- Outer cover and deck of a benchtop water sampler; coolant drips on it.
- Datum: x, y from the cabinet's centre, y to the rear; z from the bench.
- Floor pan: x ±227, y −240 to 237, underside z 12. M4 threads in each side at (y, z): (−227, 130), (−200, 26), (30, 26) in the pan; (108, 130) in a partition; (225, 130) in the rear panel; (−40, 242), (205, 242) in the carrier plate.
- Drawer front: 370 wide, z 12 to 241, face at y −241.5, to sit flush.
- Rear panel: rear face y 238.5, top z 256; it enters from below.
- A carrier plate at z 257.5 takes all loads. Through the deck pass a 72 mm flange at (0, −6); M4 screws at (±100, 39), (±100, −51), (±39, 220), (128, 168), (96, 199), (180, 220), (145, 227); a 30 mm bush at (138, 203); 8 mm ways at (158, 152), (110, 126).
- M4 earth stud: left side, (170, 80).
- 300 a year.

Water on the deck decides how this cover is folded. Deck, sides and front frame come from one blank of 1.5 mm 5052-H32, so no joint runs along the deck's edges. The only seams are at the corners: two upright ones in front and two short ones at the rear. At the rear the deck turns down 12 mm outside the rear panel, and drips fall behind the instrument instead of into it.

The carrier plate takes the loads, so the shell needs no ribs of its own. It is 457 mm wide, which puts its sides against the pan, and its front lies at y −241.5, level with the drawer. The opening is 372 mm wide and ends at z 242, for a 1 mm seam round the drawer front. A 17 mm bar remains above it.

The flange gets a 76 mm hole, with 2 mm to spare all round. Screw holes are 4.5 mm, seven in each side. Laser and brake need no tool of their own. Exposed cut edges are broken by 0.2 mm before the white coat. The coat is masked round the earth stud, inside the left side, because the earth connection needs bare metal.

The part in build123d (millimetres):

```python
"""Shell."""

import math
from collections import defaultdict
from build123d import *

UP = (0, 0, 1)
DOWN = (0, 0, -1)
RIGHT = (1, 0, 0)
BACK = (0, 1, 0)
FRONT = (0, -1, 0)
SIDES = (-1, 1)


def sites(way, *points):
    """Places for holes and their screws: on the face, looking out of it."""
    return [Location(Plane(origin=p, z_dir=way)) for p in points]


def behind(places, grip):
    """The same holes on the far face of the work."""
    return [p * Pos(0, 0, -grip) * Rot(180, 0, 0) for p in places]


def on(frame, places):
    return [frame * p for p in places]


CLEAR = {2.5: 2.9, 3: 3.4, 4: 4.5, 6: 6.6}
WIDTH, DEPTH, FOOT, DECK, SHEET = 457, 483, 12, 259, 1.5
EDGE_BREAK = 0.2  # on the panels that are too large for the tumbler
SIDE, FACE = WIDTH / 2, -DEPTH / 2
INNER = SIDE - SHEET
JAMB = FACE + SHEET
BEND = 2 * SHEET
FRONT_W, FRONT_TOP, SEAM = 370, 241, 1
REAR_Y = 237
PARTITION_Y = 95
EAVE = 12
STIFF_T = 3
STIFF_TOP = DECK - SHEET
TRAY_Y = -6
ARM_ANGLE = 45
AXIS = Pos(0, TRAY_Y, 0)
ARM = AXIS * Rot(0, 0, ARM_ANGLE)  # x: radius along the needle's path


def arm(x, y, z):
    return tuple((ARM * Pos(x, y, z)).position)


def both_sides(*spots):
    return [s for k in SIDES for s in sites((k, 0, 0), *[(k * SIDE, y, z) for y, z in spots])]


PAN_SCREWS = both_sides((-200, 26), (30, 26), (JAMB + 13, 130))
PARTITION_SCREWS = both_sides((PARTITION_Y + 13, 130))
REAR_SIDE_SCREWS = both_sides((REAR_Y - 12, 130))
STIFF_SCREWS = both_sides((-40, 242), (205, 242))
SHELL_SCREWS = PAN_SCREWS + PARTITION_SCREWS + STIFF_SCREWS + REAR_SIDE_SCREWS
REAR_FACE = REAR_Y + SHEET
BUSH_HOLE = 30
EARTH, PANEL_EARTH, SHELL_EARTH = (-190, 190), (-205, 66), (170, 80)
EARTH_STUDS = [Pos(*EARTH, FOOT), Location(Plane((PANEL_EARTH[0], REAR_FACE, PANEL_EARTH[1]), DOWN, FRONT)), Location(Plane((-SIDE, *SHELL_EARTH), DOWN, RIGHT))]
HEATER_LIFT = 25
FOAM_T = 10
MAT_T = 5
CHILLER_T = 5.5
HOUSING_WAY = 76
CHILLER = AXIS * Pos(0, 0, DECK + HEATER_LIFT)
CHILLER_SCREWS = sites(UP, *[(i * 100, j * 45, CHILLER_T) for i in SIDES for j in SIDES])
TAIL_BLOCK = AXIS * Pos(0, 0, DECK)
GUTTER_Z = FOAM_T + MAT_T + 1
TAIL_BLOCK_SCREWS = sites(UP, *[(k * 39, 226, GUTTER_Z) for k in SIDES])  # they bear on ABS, so they go in dry, with a nylon patch, at 0.3 N m
CHILLER_DRAIN = (110, 132)
RINGS = ((182, 30, 0), (152, 30, 0), (122, 15, 0), (92, 15, 0), (62, 10, 12))  # radius, pockets, first angle
TOWER_PORTS = [(213, 32.5), (213, 77), (287, 32.5), (267, 62.5)]
DECK_WAY = (245, 50)
NEEDLE_R = RINGS[0][0] + 42


def outline(*corners):
    """A sketch through corners (u, v) or (u, v, radius)."""
    area = sum(a[0] * b[1] - b[0] * a[1] for a, b in zip(corners, corners[1:] + corners[:1]))
    with BuildSketch() as shape:
        Polygon(*[c[:2] for c in (corners if area > 0 else corners[::-1])], align=None)
        for u, v, radius in (c for c in corners if len(c) == 3):
            fillet(shape.vertices().sort_by_distance((u, v, 0))[0], radius)
    return shape.sketch


def strip(points, t, radius=None):
    """The section of a sheet bent square: one skin runs through the points, and the metal lies on its left."""
    radius, points = radius or t, [Vector(p) for p in points]
    ways = [(b - a).normalized() for a, b in zip(points, points[1:])]
    lefts = [Vector(-w.Y, w.X) * t for w in ways]
    near, far = [tuple(points[0])[:2]], [tuple(points[0] + lefts[0])[:2]]
    for k, p in enumerate(points[1:-1]):
        outside = ways[k].cross(ways[k + 1]).Z > 0
        near.append((p.X, p.Y, radius + t * outside))
        far.append((*tuple(p + lefts[k] + lefts[k + 1])[:2], radius + t * (not outside)))
    return outline(*near, tuple(points[-1])[:2], tuple(points[-1] + lefts[-1])[:2], *far[::-1])


def prism(axis, sketch, start, end, mode=Mode.ADD):
    """Extrudes a sketch drawn in (y, z), (x, z) or (x, y) along the third axis."""
    plane, way = {"x": (Plane.YZ.offset(start), RIGHT), "y": (Plane.XZ.offset(-start), BACK), "z": (Plane.XY.offset(start), UP)}[axis]
    extrude(plane * sketch, amount=end - start, dir=way, mode=mode)


def slab(xs, ys, zs, mode=Mode.ADD):
    with Locations((min(xs), min(ys), min(zs))):
        Box(*(abs(b - a) for a, b in (xs, ys, zs)), align=Align.MIN, mode=mode)


def span(size, middle=0):
    return (middle - size / 2, middle + size / 2)


def rod(d, z0, z1, x=0, y=0, mode=Mode.ADD):
    with Locations((x, y, (z0 + z1) / 2)):
        Cylinder(d / 2, abs(z1 - z0), mode=mode)


def drill(places, d, depth, point=False):
    with Locations(*places):
        Cylinder(d / 2, depth, align=(Align.CENTER, Align.CENTER, Align.MAX), mode=Mode.SUBTRACT)
    if point:
        with Locations(*behind(places, depth)):
            Cone(d / 2, 0, d / 2 / math.tan(math.radians(70)), align=(Align.CENTER, Align.CENTER, Align.MIN), mode=Mode.SUBTRACT)


def break_edges(panel, width):
    """Chamfers a panel's cut edges on both skins, along its outline and round its vents and openings, but not behind a corner seam or a bezel."""
    if not width:
        return
    meeting = defaultdict(list)
    for face in panel.faces():
        for edge in face.edges():
            meeting[edge].append(face)
    skins = [f for f in panel.faces() if 2 * f.area / f.outer_wire().length > SHEET]
    mouths = [e for f in skins for w in f.inner_wires() if len(w.edges()) > 4 for e in w.edges()]
    burrs = []
    for edge in (e for f in skins for e in f.outer_wire().edges().filter_by(GeomType.LINE) if e.length > 10):
        corner = edge @ 0
        one, other = (f.normal_at(corner) for f in meeting[edge])
        in_seam = panel.is_inside(edge @ 0.5 + (one + other) / 2)
        if one.get_angle(other) > 45 and not in_seam:
            burrs.append(Solid.extrude(Face(Wire.make_polygon([corner, corner - one * width, corner - other * width])), edge @ 1 - corner))
    if mouths:
        chamfer(mouths, width)
    add(burrs, mode=Mode.SUBTRACT)


def deck_holes(chiller_hole):
    """The holes that go through both the deck and its stiffener."""
    top, depth = lambda *spots: sites(UP, *[(x, y, DECK) for x, y, *_ in spots]), SHEET + STIFF_T
    drill(top(*[s.position for s in on(CHILLER, CHILLER_SCREWS) + on(TAIL_BLOCK, TAIL_BLOCK_SCREWS)]), chiller_hole, depth)
    drill(top(*[arm(x, y, 0) for x, y in TOWER_PORTS]), CLEAR[4], depth)
    drill(top(arm(*DECK_WAY, 0)), BUSH_HOLE, depth)
    drill(top(arm(NEEDLE_R, 0, 0), (AXIS * Pos(*CHILLER_DRAIN)).position), 8, depth)


edge = EDGE_BREAK

with BuildPart() as shell:
    prism("y", strip([(SIDE, FOOT), (SIDE, DECK), (-SIDE, DECK), (-SIDE, FOOT)], SHEET), FACE + BEND, -FACE - BEND)
    prism("x", strip([(-FACE, DECK - EAVE), (-FACE, DECK), (-FACE - 20, DECK)], SHEET), BEND - SIDE, SIDE - BEND)
    prism("x", strip([(FACE + 20, DECK), (FACE, DECK), (FACE, FOOT)], SHEET), BEND - SIDE, SIDE - BEND)
    slab(span(WIDTH), (FACE, JAMB), (FOOT, DECK - BEND))
    for k in SIDES:
        slab((k * INNER, k * SIDE), (JAMB + 0.2, -FACE), (FOOT, DECK - BEND))
    slab(span(FRONT_W + 2 * SEAM), (FACE, JAMB), (FOOT, FRONT_TOP + SEAM), Mode.SUBTRACT)
    drill(SHELL_SCREWS, CLEAR[4], SHEET)
    rod(HOUSING_WAY, STIFF_TOP, DECK, y=TRAY_Y, mode=Mode.SUBTRACT)
    deck_holes(CLEAR[4])
    drill(behind(EARTH_STUDS[2:], 0), 4, SHEET)
    break_edges(shell.part, edge)

result = shell.part
```
